- Turns with a folding screen and clamps the friction stack of its hinge.
- Datum: the inner face of the screen's bracket, where the stack begins. Distances along the axis in mm:
  - 0 to 2.5: screen bracket, hole 7.1 with flats 5.03 apart; it drives the shaft
  - 2.5 to 5.5 and 8 to 11: friction washers with the same hole, and fixed plates with a round 7.1 bore
  - 5.5 to 8: fixed post, bore 7.0, the bearing
  - 11 to 13.5 and 22.6 to 25.1: thrust washers, hole 7.1 with flats 5.15 apart
  - 13.5 to 22.6: disc springs, bore 6.2
  - 25.1 to 30.1: two thin M5 nuts
- Loads: 1080 N along the axis, 3.2 N m of torque, slow turning through 108°.
- Greased; 4,000 a year.

The shaft must drive some pieces of the stack, run in others and pull them all together. It is turned from 42CrMo4 bar, and two flats 5 mm apart are then milled along it.

A head 10 mm across and 4 mm thick bears on the screen's bracket. The journal is 6.85 mm, 0.15 less than the post's bore, and ends at 12. The seat for the springs is 6 mm and ends at 24.2. Both ends lie inside a thrust washer, so no spring or nut sits on a step.

A relief of 3.9 mm lets the M5 thread run out at the first nut. It is the smallest section: 1080 N on 11.9 mm² is 90 MPa. For torque, a round bar of 5 mm, which fits inside the flats, would see 130 MPa at 3.2 N m.

The shaft ends at 31.5, 1.4 mm beyond the second nut, with a chamfer to start the thread.

CAD program (CadQuery, mm):

```python
"""Hinge shaft."""

import cadquery as cq

SHAFT_D = 7
SHAFT_PLAY = 0.15
SHAFT_FLATS = 5
SHAFT_L = 31.5
HEAD_D = 10
HEAD_L = 4
JOURNAL_L = 12
SEAT_D = 6
SEAT_L = 24.2
THREAD_D = 5
RELIEF_D = 3.9
RELIEF_L = 1.2

head = cq.Workplane("XY").circle(HEAD_D / 2).extrude(-HEAD_L)

# the journal, and the seat of the springs
journal = cq.Workplane("XY").circle((SHAFT_D - SHAFT_PLAY) / 2).extrude(JOURNAL_L)
seat = cq.Workplane("XY").circle(SEAT_D / 2).extrude(SEAT_L)
flats = cq.Workplane("XY").rect(HEAD_D, SHAFT_FLATS).extrude(SEAT_L)

relief = cq.Workplane("XY").circle(RELIEF_D / 2).extrude(SHAFT_L)
thread = (
    cq.Workplane("XY", origin=(0, 0, SHAFT_L))
    .circle(THREAD_D / 2)
    .extrude(-(SHAFT_L - SEAT_L - RELIEF_L))
)

result = (
    journal.union(seat)
    .intersect(flats)
    .union(head)
    .union(relief)
    .union(thread)
    .faces(">Z")
    .edges()
    .chamfer(0.5)
)
```
